- Corner cover of a mobile robot that also holds its controls. The opposite corner needs the same cover without controls; 500 a year of each.
- Datum: the lower ends of two M4 spacers, 22 mm apart and 195 mm above the floor. x points out along the corner's diagonal.
- Controls on the outward face: a stop button (12 mm barrel, 17 mm head, 6 proud), a key switch and a rotary switch (12 mm barrels, 15 mm bezels), and two push buttons (8 mm barrels, 11 mm bezels). Barrels reach up to 20 mm back and take nuts.
- The stop button must be the first that a hand finds.
- Limits: a laser scans 5 mm above the datum; the hood above ends at x = 80, and no control may pass it; a caster sweeps below, up to 125 mm above the floor.

Both corners can share one moulding if the control holes are drilled afterwards. That makes 1,000 shots a year, enough for a mould, in tough PC-ABS with a 2.5 mm wall.

The shell is 68 mm wide at its foot and 57 mm high, so it ends 13 mm above the caster. Its face is at x = 70 at the foot, and the stop button reaches 75, still behind the hood's edge. A tongue runs back from the top to the spacers, stiffened by an 11 mm apron; it is 37 mm wide on top and 38 mm at the apron's lower edge. Below the apron the back is open, as is the underside, so fingers reach the nuts and leads.

The stop button sits alone at the top centre, the push buttons lower at both sides, and the two switches at the bottom, 19 mm apart.

Visible faces have 1.5° of draft. Back and tongue have 3.5°, because there the mould's halves shut against each other and would scrape on a steeper face.

The model, in CadQuery:

```python
"""Control panel. z counts from the floor, and x = 0 lies 32 mm outward of the spacers."""

import math
import cadquery as cq

corner_half, corner_front, corner_back, corner_low, corner_top, corner_wall = 34, 38, 8, 138, 195, 2.5
mould_draft = 1.5
shut_off_draft = 3.5
tongue_end, tongue_half, tongue_apron, spacer_holes = -44, 22, 11, [(-32, -11), (-32, 11)]
button_d, button_spots = 8, [(-17, 166), (17, 166)]
switch_d, switch_spots = 12, [(0, 182), (-9.5, 148), (9.5, 148)]
clear = {3: 3.4, 4: 4.5, 5: 5.5, 6: 6.6, 8: 9, 10: 11}


def corner_block(inset, top):
    """The rounded block of the corner plan, narrowing upward."""
    back = tongue_end - 20
    plan = (
        cq.Sketch()
        .rect(corner_front - back - 2 * inset, 2 * (corner_half - inset))
        .vertices()
        .fillet(10 - inset)
    )
    return (
        cq.Workplane("XY", origin=((corner_front + back) / 2, 0, corner_low))
        .placeSketch(plan)
        .extrude(top - corner_low, taper=mould_draft)
    )


def tongue_block(inset, top):
    """The tongue with a wide block in front of it, narrowing upward."""
    end, half, back = tongue_end + inset, tongue_half - inset, corner_back + inset
    wide, front = 2 * corner_half, 2 * corner_front
    plan = (
        cq.Sketch()
        .polygon([
            (end, -half), (back, -half), (back, -wide), (front, -wide),
            (front, wide), (back, wide), (back, half), (end, half), (end, -half),
        ])
        .vertices(cq.selectors.BoxSelector((back - 1, -half - 1, -1), (back + 1, half + 1, 1)))
        .fillet(1 + inset)
        .reset()
        .vertices("<X")
        .fillet(8 - inset)
        .reset()
    )
    return (
        cq.Workplane("XY", origin=(0, 0, corner_low))
        .placeSketch(plan)
        .extrude(top - corner_low, taper=shut_off_draft)
    )


def corner_body(inset=0):
    """A corner cover as a solid, or with an inset the room inside it. Back and tongue lean further: there the mould's halves shut on each other."""
    top = corner_top - inset
    body = corner_block(inset, top).intersect(tongue_block(inset, top))
    body = (
        body.edges()
        .filter(
            lambda edge: corner_low + 1 < edge.Center().z < corner_top - tongue_apron
            and abs(edge.Center().y) > tongue_half + corner_wall
            and edge.Center().x < corner_back + 10
        )
        .fillet(1 if inset else 2)
    )
    if inset:
        body = body.faces(">Z").edges().fillet(0.8)
    return body


def corner_moulding():
    return (
        corner_body()
        .cut(corner_body(corner_wall))
        .cut(corner_block(corner_wall, corner_top - tongue_apron))
    )


lean = math.radians(mould_draft)
corner_face = cq.Plane(
    origin=(corner_front, 0, corner_low),
    xDir=(0, 1, 0),
    normal=(math.cos(lean), 0, math.sin(lean)),
)

spacer_cuts = (
    cq.Workplane("XY", origin=(0, 0, corner_top))
    .pushPoints(spacer_holes)
    .circle(clear[4] / 2)
    .extrude(-corner_wall)
)
front_cuts = (
    cq.Workplane(corner_face)
    .center(0, -corner_low)
    .pushPoints(button_spots)
    .circle(button_d / 2)
    .pushPoints(switch_spots)
    .circle(switch_d / 2)
    .extrude(4, both=True)
)

panel = corner_moulding().cut(spacer_cuts).cut(front_cuts)

result = panel
```
